The landing skids of a spraying drone are plain aluminium tubes, 18 mm outside and 15 mm inside, sawn off square, with a foam sleeve of 32 mm flush with each end. Each open end needs a stopper that keeps mud and water out, covers the cut edge, and goes in by hand yet stays in when it is dragged through stubble. Production takes 1,600 a year.

A stopper that is pushed in and must stay put wants friction and some give, so it is pressed in EPDM in a two-part mould, with no adhesive.

The stem is 15.6 mm across for the 15 mm bore and 14 mm long. Its last millimetre tapers to 13.6 mm, which starts it in the tube. A blind hole of 9 mm up the middle leaves a wall of about 3.3 mm that can yield as the stem goes in; a solid stem would be much harder to press home.

The head is 20 mm across where it meets the tube, so it covers the cut edge with 1 mm to spare all round, and stays well inside the foam's outline. It stands out 12 mm, with a rounded end that slides over stubble and 4 mm of solid rubber to take the wear.

CAD program (OpenSCAD, mm):

```openscad
// Skid plug.

$fn = 96;

SKID_D = 18;
SKID_WALL = 1.5;
PLUG_D = 20;
PLUG_H = 12;
PLUG_STEM = 14;
PLUG_BORE = 9;
PLUG_GRIP = 0.6;
PLUG_ROUND = 2.5;

// Revolves (diameter, station) points about the Z axis.
module turned(profile) {
    rotate_extrude()
        polygon([for (p = profile) [p[0] / 2, p[1]]]);
}

stem = SKID_D - 2 * SKID_WALL + PLUG_GRIP;

// The top rounding runs from the flat top into the tapered side.
taper = atan(0.5 / PLUG_H);
round_x = (PLUG_D - 1) / 2 - PLUG_ROUND * (1 - sin(taper)) / cos(taper);
round_z = PLUG_H - PLUG_ROUND;
round_steps = 24;
rounding = [
    for (i = [0 : round_steps])
        let (a = 90 + (taper - 90) * i / round_steps)
        [2 * (round_x + PLUG_ROUND * cos(a)), round_z + PLUG_ROUND * sin(a)]
];

turned(concat(
    [[0, PLUG_H]],
    rounding,
    [
        [PLUG_D, 0],
        [stem, 0],
        [stem, 1 - PLUG_STEM],
        [stem - 2, -PLUG_STEM],
        [PLUG_BORE, -PLUG_STEM],
        [PLUG_BORE - 1, PLUG_H - 4],
        [0, PLUG_H - 4]
    ]
));
```
